Behind the seat of a light aircraft cabin, two posts carry the cross bar that holds the shoulder straps and the foot of the roll hoop. Each stands on a welded aluminium pad with its top at z 445 and reaches the bar's underside at z 1120; it lies against the rear face of a bulkhead at x 1594, while a bearing housing begins at x 1653. Sideways, measured from the centre plane, an equipment shelf ends at 195 and a fixed tension strap begins at 225. In a 3 g stop half of a 100 kg passenger's load comes on the straps at z 1140, about 735 N forward for each post, and the yearly need is 40.

The straps pull forward at the top, so the post bends fore and aft. If I give the bulkhead no credit, the foot sees 735 × 0.695 m = 511 N m, right at a weld, where 6061 yields at about 110 MPa.

There are 30 mm between shelf and strap, so 25 mm is as wide as I go, which leaves 5 mm to the strap. A square tube of 25 × 3 would reach about 290 MPa and fail. Rectangular tube of 25 × 50 × 3 with its long side fore and aft brings the stress to 102 MPa, and it still stands 9 mm clear of the bearing housing.

The post is sawn square at both ends, 675 long, and welded to pad, bar and bulkhead. It has no holes. The bulkhead, which braces it along its height, is the reserve.

The model, in build123d:

```python
"""Hoop post, drawn lying: its foot is at x = 0, x runs up the post, and z, along its 50 mm side, points aft in the aircraft."""

import math
from build123d import *

LEFT, RIGHT = SIDES = (-1, 1)
WAIST_Z = 760
SILL_Z = 570
FRONT_AXIS, REAR_AXIS = AXES = ((925, 555), (1745, 515))
SWEEP = 45  # of each arm from its shaft
KNUCKLE = 100
KNUCKLE_WALLS = (5, 4)
KNUCKLE_L = (170, 260)
END_T = 8
BEARING_B = 13.5
BEARING_FLOAT = 0.5  # of each outer ring, either way
HOUSING_Y = 205
HOUSING_T = 20
HOUSING_RISE = 70
HOUSING_BOLTS = 160
SHAFT_D = 88.9
SHAFT_WALL = 6
SHAFT_BOLTS = (135, 172)
CRUSH_D, CRUSH_WALL, CRUSH_L = 16, 3, 75.7  # sleeves that the shaft bolts are tightened on
PLAY = 0.2
GEAR_D, GEAR_SOCKET_D, GEAR_SOCKET_WALL, GEAR_PLAY = 35, 45, 6, 0.25
SKID_X = 548
SKID_Y = 193
SKID_WALL = 3
SKID_BOLT_Z = 412
SKID_SOCKET_Z = 320
SKID_SOCKET_L = 115
SKID_BEAM_BEVEL = 10  # its front corners clear the belly pans
LEG_X = 1629
LEG_TIP = 56
LEG_BOLTS, GEAR_PIPE_D, GEAR_PIPE_WALL, GEAR_PIPE_L = (35, 65, 95), 50, 10, 560
SHOE_BOLTS = (13, 42)  # along the tip of each leg
KEEL_Y, KEEL_W, KEEL_H, KEEL_TOP = 215, 40, 60, 385
TUBE_WALL, KEEL_WALL, TAIL_WALL, BOOM_WALL = 2, 3, 4, 6
BEAM = 40
BUSH_D = 20
VENT = 4
SHEET = 2
FRONT_X = 620
BULKHEAD_X = 1592
TAIL_X = 1940
REAR_FORMER_AT = (2092, 586)
REAR_FORMER_LEAN = 26
FRONT_PAD_L, STRUT_ANGLE, REAR_PAD_L = 236, 45, 260
BOOM_END_X = 2153
BOOM_BEVEL = 30
REAR_BEAM_W = 100
BOOM_HOLE_D, BOOM_HOLES_X = 36, (1980, 2028, 2076)
HOOP_D = 30
HOOP_Y = 205
HOOP_TOP = 1425
HOOP_POST = (25, 50)
SPINE_END = 510
RAIL, STAY_FOOT_X, STAY_ANGLE = 25, 1900, 45
SILL_X = 1030
GUARD_POST_L = 150
HINGE_AT = (705, 1265)
HINGE_SLOPE = 13
HINGE_SPAN = 480
RIB_T = 8
TOP_RAIL_D = 20
SPINE_W, SPINE_H, SPINE_DROP = 40, 20, 36
WAIST_RAIL_X = 800
DOOR_FRAME_X = (1010, 1530)
DOOR_POST_TOP = 980
SEAL_GAP = 7
LATCH_X = 1363
LATCH_D = 16
LATCH_Z = SILL_Z + SEAL_GAP + RAIL / 2
PULL_X = 1070
DOOR_SWITCH_X = 1480
SWITCH_D = 12
STRAP_Y = 75
STRAP_Z = 1140
RIVET_NUT = (9, 14, 7.2)
AFT, ACROSS, UP = Vector(1, 0, 0), Vector(0, 1, 0), Vector(0, 0, 1)


def sin(angle):
    return math.sin(math.radians(angle))


def cos(angle):
    return math.cos(math.radians(angle))


def tan(angle):
    return math.tan(math.radians(angle))


def drill(holes):
    """Takes holes (mouth, direction, diameter, depth) out of the piece being built."""
    for mouth, way, d, depth in holes:
        add(Solid.make_cylinder(d / 2, depth, Plane(origin=mouth, z_dir=way)), mode=Mode.SUBTRACT)


def sawn(section, length, bevels=(0, 0), holes=()):
    """A tube along x: (width, height, wall) or (diameter, wall), its ends bevelled about y."""
    *outside, wall = section
    with BuildPart() as tube:
        with BuildSketch(Plane.YZ.offset(-outside[-1])):
            if len(outside) == 1:
                Circle(outside[0] / 2)
                Circle(outside[0] / 2 - wall, mode=Mode.SUBTRACT)
            else:
                Rectangle(*outside)
                Rectangle(outside[0] - 2 * wall, outside[1] - 2 * wall, mode=Mode.SUBTRACT)
        extrude(amount=length + 2 * outside[-1])
        for x, bevel, keep in zip((0, length), bevels, (Keep.TOP, Keep.BOTTOM)):
            split(bisect_by=Plane(origin=(x, 0, 0), z_dir=(1, 0, -tan(bevel))), keep=keep)
        drill(holes)
    return tube.part


KEEL_X = SKID_X + KEEL_H / 2
TRAY_HALF = KEEL_Y - KEEL_W / 2
SKID_BEAM_L = 2 * KEEL_Y + KEEL_W - KEEL_H * tan(SKID_BEAM_BEVEL)
BOOM_X, REAR_BEAM_L = TAIL_X - REAR_BEAM_W, TRAY_HALF - KEEL_H / 2
BAY_X = BULKHEAD_X + SHEET
FRONT_PAD_Z = FRONT_AXIS[1] - HOUSING_RISE - BEAM / 2
STRUT_RISE = FRONT_PAD_Z - KEEL_TOP
BEARING_Y = HOUSING_Y + HOUSING_T - BEARING_B - BEARING_FLOAT
RAIL_Z = (LATCH_Z, WAIST_Z)
POST_X = (DOOR_FRAME_X[0] + RAIL / 2, DOOR_FRAME_X[1] - RAIL / 2)
HINGE = Plane(origin=(HINGE_AT[0], 0, HINGE_AT[1]), x_dir=ACROSS, z_dir=(cos(HINGE_SLOPE), 0, sin(HINGE_SLOPE)))
SPINE_START = Vector(FRONT_X + SHEET, 0, HINGE_AT[1] + (FRONT_X + SHEET - HINGE_AT[0]) * tan(HINGE_SLOPE) - SPINE_DROP / cos(HINGE_SLOPE))
HOOP_FOOT, REAR_PAD_TOP = STRAP_Z + BEAM / 2, KEEL_TOP + KEEL_H
REAR_FORMER = Plane(origin=(REAR_FORMER_AT[0], 0, REAR_FORMER_AT[1]), x_dir=ACROSS, z_dir=(cos(REAR_FORMER_LEAN), 0, sin(REAR_FORMER_LEAN)))
STAY_WAY = Vector(cos(STAY_ANGLE), 0, sin(STAY_ANGLE))
STAY_L = (REAR_FORMER.origin - Vector(STAY_FOOT_X, 0, KEEL_TOP)).dot(REAR_FORMER.z_dir) / STAY_WAY.dot(REAR_FORMER.z_dir)
SQUARE = (0, 0)


def rear_former_x(z):
    return REAR_FORMER_AT[0] - (z - REAR_FORMER_AT[1]) * tan(REAR_FORMER_LEAN)


def through(places, d, size, way=UP):
    """Holes right through a tube of this size, at places along it."""
    return [(Vector(x, 0, 0) + way * (size / 2), -way, d, size) for x in places]


def vent(x, size):
    """Lets the welding heat out of a closed tube."""
    return [(Vector(x, 0, -size / 2), UP, VENT, size / 4)]


def about(middle, *offsets):
    return [middle + side * offset for side in SIDES for offset in offsets]


TUBES = {
    "Keel": ((KEEL_W, KEEL_H, KEEL_WALL), TAIL_X - KEEL_X, SQUARE, []),
    "Skid beam": ((KEEL_H, KEEL_H, KEEL_WALL), SKID_BEAM_L, (-SKID_BEAM_BEVEL, SKID_BEAM_BEVEL),
                  through(about(SKID_BEAM_L / 2, SKID_Y), GEAR_SOCKET_D + GEAR_PLAY, KEEL_H, ACROSS)),
    "Skid socket": ((GEAR_SOCKET_D, GEAR_SOCKET_WALL), SKID_SOCKET_L, SQUARE, through([SKID_BOLT_Z - SKID_SOCKET_Z], 8 + PLAY, GEAR_SOCKET_D)),
    "Rear beam": ((REAR_BEAM_W, KEEL_H, KEEL_WALL), REAR_BEAM_L, SQUARE, vent(REAR_BEAM_L / 2, KEEL_H)),
    "Tail boom": ((KEEL_H, KEEL_H, BOOM_WALL), BOOM_END_X - BOOM_X, (0, BOOM_BEVEL),
                  through([x - BOOM_X for x in BOOM_HOLES_X], BOOM_HOLE_D, KEEL_H, ACROSS)),
    "Front pad": ((BEAM, BEAM, KEEL_WALL), FRONT_PAD_L, (-STRUT_ANGLE / 2, STRUT_ANGLE / 2),
                  through(about(FRONT_PAD_L / 2, HOUSING_BOLTS / 2), BUSH_D + 0.25, BEAM) + vent(FRONT_PAD_L / 2, BEAM)),
    "Pad strut": ((BEAM, BEAM, KEEL_WALL), STRUT_RISE / sin(STRUT_ANGLE), (STRUT_ANGLE - 90, STRUT_ANGLE / 2), []),
    "Rear pad": ((KEEL_W, KEEL_H, TAIL_WALL), REAR_PAD_L, SQUARE, through(about(REAR_AXIS[0] - BAY_X, HOUSING_BOLTS / 2), BUSH_D + 0.25, KEEL_H)
                 + through([LEG_X - BAY_X], GEAR_PIPE_D + 0.25, KEEL_W, ACROSS)),
    "Gear pipe": ((GEAR_PIPE_D, GEAR_PIPE_WALL), GEAR_PIPE_L, SQUARE, through(about(GEAR_PIPE_L / 2, *LEG_BOLTS), 8 + PLAY, GEAR_PIPE_D)),
    "Sill": ((RAIL, RAIL, TUBE_WALL), BULKHEAD_X - SILL_X, SQUARE, through([DOOR_SWITCH_X - SILL_X], SWITCH_D + PLAY, RAIL)),
    "Guard post": ((RAIL, RAIL, TUBE_WALL), GUARD_POST_L, SQUARE, []),
    "Hoop post": ((*HOOP_POST, KEEL_WALL), HOOP_FOOT - BEAM - REAR_PAD_TOP, SQUARE, []),
    "Harness bar": ((BEAM, BEAM, KEEL_WALL), 2 * HOOP_Y + HOOP_D, SQUARE, through(about(HOOP_Y + HOOP_D / 2, STRAP_Y), BUSH_D + 0.25, BEAM, ACROSS)),
    "Spine": ((SPINE_W, SPINE_H, TUBE_WALL), SPINE_END - HINGE.to_local_coords(SPINE_START).Z, (HINGE_SLOPE, 0), vent(BEAM, SPINE_H)),
    "Roof link": ((SPINE_W, SPINE_H, TUBE_WALL), rear_former_x(HOOP_TOP) - BAY_X - HOOP_D, (0, -REAR_FORMER_LEAN), vent(BEAM / 2, SPINE_H)),
    "Stay": ((RAIL, RAIL, TUBE_WALL), STAY_L, (STAY_ANGLE - 90, STAY_ANGLE - REAR_FORMER_LEAN), vent(STAY_L / 2, RAIL)),
    "Front knuckle": ((KNUCKLE, KNUCKLE_WALLS[0]), KNUCKLE_L[0], (SWEEP, 0), []),
    "Rear knuckle": ((KNUCKLE, KNUCKLE, KNUCKLE_WALLS[1]), KNUCKLE_L[1] - END_T, (SWEEP, 0), []),
    "Cross tube": ((SHAFT_D, SHAFT_WALL), 2 * BEARING_Y, SQUARE, through(about(BEARING_Y, *SHAFT_BOLTS), 10 + PLAY, SHAFT_D, ACROSS)),
    "Crush sleeve": ((CRUSH_D, CRUSH_WALL), CRUSH_L, SQUARE, [(AFT * 0, AFT, 10 + PLAY, CRUSH_L)]),
    "Top rail": ((TOP_RAIL_D, TUBE_WALL), HINGE_SPAN - RIB_T, SQUARE, vent(BEAM, TOP_RAIL_D)),
    "Waist rail": ((RAIL, RAIL, TUBE_WALL), DOOR_FRAME_X[1] - RAIL - WAIST_RAIL_X, SQUARE,
                   [(Vector(PULL_X - WAIST_RAIL_X, 0, RAIL / 2), -UP, RIVET_NUT[0], RAIL / 2)]),
    "Bottom rail": ((RAIL, RAIL, TUBE_WALL), POST_X[1] - POST_X[0], SQUARE, through([LATCH_X - DOOR_FRAME_X[0]], LATCH_D + 0.25, RAIL, ACROSS)),
    "Front post": ((RAIL, RAIL, TUBE_WALL), RAIL_Z[1] - RAIL_Z[0] - RAIL, SQUARE, vent(BEAM, RAIL)),
    "Rear post": ((RAIL, RAIL, TUBE_WALL), DOOR_POST_TOP - LATCH_Z + RAIL / 2, SQUARE, []),
    "Wheel shoe": ((GEAR_D, SKID_WALL), LEG_TIP, SQUARE, through(SHOE_BOLTS, 8 + PLAY, GEAR_D)),
}

result = sawn(*TUBES['Hoop post'])
```
